This is the aft half of the port lower tail fairing of a submersible. It smooths the flow between the tail cone and the wider body. It floods, so it sees only wave slap, about 5 kPa, and sea water. Make one a year.

Measure forward from the tail bulkhead, and down from the side seam:
- the cone ends at -3, 425 in half breadth and 453 deep;
- a forward half is welded on at 730, where the half breadth at the seam is about 853 and the depth about 727; it reaches only 620 down, and below that the edge is free;
- an upper shell meets it at the seam, and the starboard half on the centre line, each with a 3 mm gap;
- a rail behind takes M6 screws 16 below the seam, from 56 forward at a pitch of 112.5, the seventh on the weld;
- a thruster tunnel of 318 bore opens sideways at 670 forward, 420 down;
- eight 4.8 tapping screws sit round the corner, with nothing behind them.

The skin is curved along its length as well as round its corner, so it can't be rolled from flat sheet. I press it in 5052 aluminium, 4.76 thick, which forms well, stands sea water and can be welded to the forward half.

The form is a flank, one large rounded corner and a flat bottom. The corner's radius grows only from about 0.4 m aft to 0.56 m at the weld, because its axis slants outward and down. That joins the narrow cone to the broad body. The upright flank cuts the corner at about 11 degrees, which leaves a crease along the side, from some 200 below the seam aft to the tunnel's opening; the press tool must round it to a radius of about 100.

After pressing, the edges are trimmed 1.5 short of the side seam and the centre line. The tunnel's opening is cut to its 318 bore; part of that circle falls in the forward half. Holes of 6.6 take the seam screws. There are also eight 3.8 pilot holes round the corner.

With only its top edge held, the skin would be too weak. At the weld the bottom reaches 0.85 m in from the seam, and a slap of 5 kPa on it would give 5 x 0.85² / 2 = 1.8 kN m per metre of skin, or 480 MPa, where 5052-H32 yields near 190. So seven 6.6 holes run 16 from the centre line, from 45 forward at a pitch of about 110, for M6 screws into a steel bar of 70 x 12.7 that runs along the centre line and is carried by the bulkhead and the tunnel. The tunnel's opening cuts the skin under it off from the seam, so two more such holes lie about 25 outside the opening's lower rim, some 120 apart and clear of the weld, for M6 screws into steel tabs welded to the tunnel. At 16 from the rim, the ends of screws 16 long would run into the tunnel. With both edges held, the moment falls to about 5 x (0.85³ + 0.73³) / (8 x 1.58) = 0.4 kN m per metre, or 105 MPa. Under the opening the skin then spans 0.7 m from tabs to bar, and the moment is less: 5 x 0.7² / 8 = 0.3 kN m per metre. The skin needs these neighbours to hold it. I ask the bulkhead's designer for the bar, bent to the line of the bottom, and for a tongue about 65 deep under the bulkhead's rim to carry it; and the tunnel's designer for the two tabs, and a web about 100 deep down to the bar. The bar is bolted to tongue and web, since the tunnel and the foam go in from below before it. The starboard half needs the same holes. The model below still has the crease sharp.

The part in CadQuery (millimetres):

```python
"""Port tail belly. x runs forward, with the aft face of the tail bulkhead at 600; z runs up, with the side seam at 1480; port is +y."""

import cadquery as cq

SKIN = 3.04
PLATE_5 = 4.76
GAP = 0.2
CLEAR = {3: 3.4, 4: 4.5, 4.8: 5.5, 6: 6.6, 8: 9, 10: 11, 12: 13.5, 16: 17.5}
PILOT = 3.8  # for 4.8 tapping screws
S1 = 1950
WIDEST = 1090
DECK = 2285
AFT_SEAM = 1480
SEAM = 3
MOULD_T = PLATE_5
TAIL_AFT, TAIL_R, TAIL_SLOPE, TAIL_BEAM, TAIL_BANDS = 600, 440, 0.72, 1036, 12
LOWER_AXIS = ((10, -80), (480, -240))
TAIL_WELD = 1330  # the lower shell is pressed in two pieces
LOWER_LAP = ((740, 37), (865, 38), (975, 39), (1065, 39))
TUNNEL_LAP = ((1186, 52), (1293, 51))  # x at the seam, degrees round the corner; clear of the weld and of the tunnel's wall
KEEL_SCREW_X = [565 + 95 * k for k in range(7)]  # at the seam; on the centre line they lie further forward, about 110 apart
SEAM_ROW = 16
DUCT_D = 324
DUCT_T = SKIN
STERN_DUCT = (1270, 1060)


def beside(line, distance):
    """The line that runs at a distance on the left of the given one."""
    ways = [(cq.Vector(*b) - cq.Vector(*a)).normalized() for a, b in zip(line, line[1:])]
    left = [cq.Vector(-way.y, way.x) for way in ways]
    moved = [cq.Vector(*point) + (a + b) * (distance / (1 + a.dot(b))) for point, a, b in zip(line, left[:1] + left, left + left[-1:])]
    return [(point.x, point.y) for point in moved]


def between(line, x):
    """The height of a line at x."""
    a, b = next(((a, b) for a, b in zip(line, line[1:]) if x <= b[0]), line[-2:])
    return a[1] + (b[1] - a[1]) * (x - a[0]) / (b[0] - a[0])


def holes(spots, diameter, depth, lead=0):
    """Holes that go down from each spot, begun a lead above it."""
    drills = [cq.Solid.makeCylinder(diameter / 2, depth + lead, point + normal * lead, normal * -1) for point, normal in spots]
    return cq.Workplane(obj=cq.Compound.makeCompound(drills))


def tail_beam(x):
    run, length = x - TAIL_AFT, S1 - TAIL_AFT
    return TAIL_R + TAIL_SLOPE * run - (TAIL_R + TAIL_SLOPE * length - TAIL_BEAM) * (run / length) ** 2


TAIL_PITCH = (S1 - TAIL_AFT) / TAIL_BANDS
TAIL_LINE = [(x, -tail_beam(x)) for x in (TAIL_AFT - 220, *(TAIL_AFT + k * TAIL_PITCH for k in range(1, TAIL_BANDS)), S1 + 200)]  # plan at the seam


def tail_plane(axis):
    """The plane along the corner's axis, with y outboard to starboard and z down."""
    (y0, z0), (y1, z1) = axis
    along = cq.Vector(S1 - TAIL_AFT, y0 - y1, z1 - z0).normalized()
    return cq.Plane(origin=(TAIL_AFT, -y0, AFT_SEAM + z0), xDir=along, normal=cq.Vector(along.z, 0, -along.x))


TAIL_PLANE = tail_plane(LOWER_AXIS)


def tail_spot(x, angle):
    """A place on the tail's corner: the seam's point at x, turned about the corner's axis."""
    plane = TAIL_PLANE
    a, b = (plane.toLocalCoords(cq.Vector(station, between(TAIL_LINE, station), AFT_SEAM)) for station in (x, x + 1))
    out = plane.yDir.transform(cq.Plane(origin=(0, 0, 0)).rG) if False else plane.yDir
    turned = cq.Location((0, 0, 0), plane.xDir.toTuple(), angle) * cq.Location(out.toTuple())
    out = cq.Vector(*turned.toTuple()[0])
    point = plane.origin + plane.xDir * a.x + out * a.y
    normal = out * (b.x - a.x) - plane.xDir * (b.y - a.y)
    return point, normal.normalized()


def tail_quarter(depth):
    """A flat flank, a corner turned about a slanted axis, and a flat back."""
    plane = TAIL_PLANE
    points = [plane.toLocalCoords(cq.Vector(x, y, AFT_SEAM)) for x, y in TAIL_LINE]
    line = beside([(p.x, p.y) for p in points], -depth)
    x0, x1 = line[0][0], line[-1][0]
    face = [(x0, 0), *line, (x1, 0)]
    corner = cq.Workplane(plane).polyline(face).close().revolve(90, (0, 0), (1, 0))
    flank = cq.Workplane(plane).polyline([(x0, -700), *line, (x1, -700)]).close().extrude(-500)
    back = cq.Workplane(cq.Plane(plane.origin, plane.xDir, plane.yDir * -1)).polyline(face).close().extrude(700)
    return corner.union(flank).union(back)


def lower_tail_body(depth):
    line = beside(TAIL_LINE, depth + 2)
    upright_sides = cq.Workplane("XY").polyline([*line, (line[-1][0], 300), (line[0][0], 300)]).close().extrude(DECK)
    return tail_quarter(depth).intersect(upright_sides)


def seam_screws(line, stations, z):
    """Screws along a seam, square to the skin."""
    spots = []
    for x in stations:
        slope = between(line, x + 1) - between(line, x)
        spots.append((cq.Vector(x, between(line, x), z), cq.Vector(slope, -1, 0).normalized()))
    return spots


TAIL_SCREW_X = [TAIL_AFT + (k + 0.5) * TAIL_PITCH for k in range(TAIL_BANDS - 1)]
LOWER_LINE = beside(TAIL_LINE, 2)


def edge_screws():
    """Screws into the bar on the centre line, and into the tabs under the tunnel."""
    across = TAIL_PLANE.yDir  # the flat bottom runs inboard along this
    under = [tail_spot(x, 90) for x in KEEL_SCREW_X]
    bar = [(point + across * ((-SEAM_ROW - point.y) / across.y), normal) for point, normal in under]
    return [*bar, *[tail_spot(x, angle) for x, angle in TUNNEL_LAP]]


bounds = cq.Workplane("XY").box(
    TAIL_WELD - GAP / 2 - TAIL_AFT, 2 * WIDEST - SEAM / 2, AFT_SEAM - SEAM / 2, centered=False
).translate((TAIL_AFT, -2 * WIDEST, 0))
duct = cq.Workplane("XZ").moveTo(*STERN_DUCT).circle(DUCT_D / 2 - DUCT_T).extrude(2 * WIDEST, both=True)
seam_row = seam_screws(LOWER_LINE, TAIL_SCREW_X, AFT_SEAM - SEAM_ROW)
lower_lap = [tail_spot(x, angle + turn) for x, angle in LOWER_LAP for turn in (-2, 2)]

piece = (
    lower_tail_body(0)
    .intersect(bounds)
    .cut(lower_tail_body(MOULD_T))
    .cut(duct)
    .cut(holes([*seam_row, *edge_screws()], CLEAR[6], MOULD_T + 1, 1))
    .cut(holes(lower_lap, PILOT, MOULD_T + 1, 1))
)

result = piece.mirror("XZ")
```
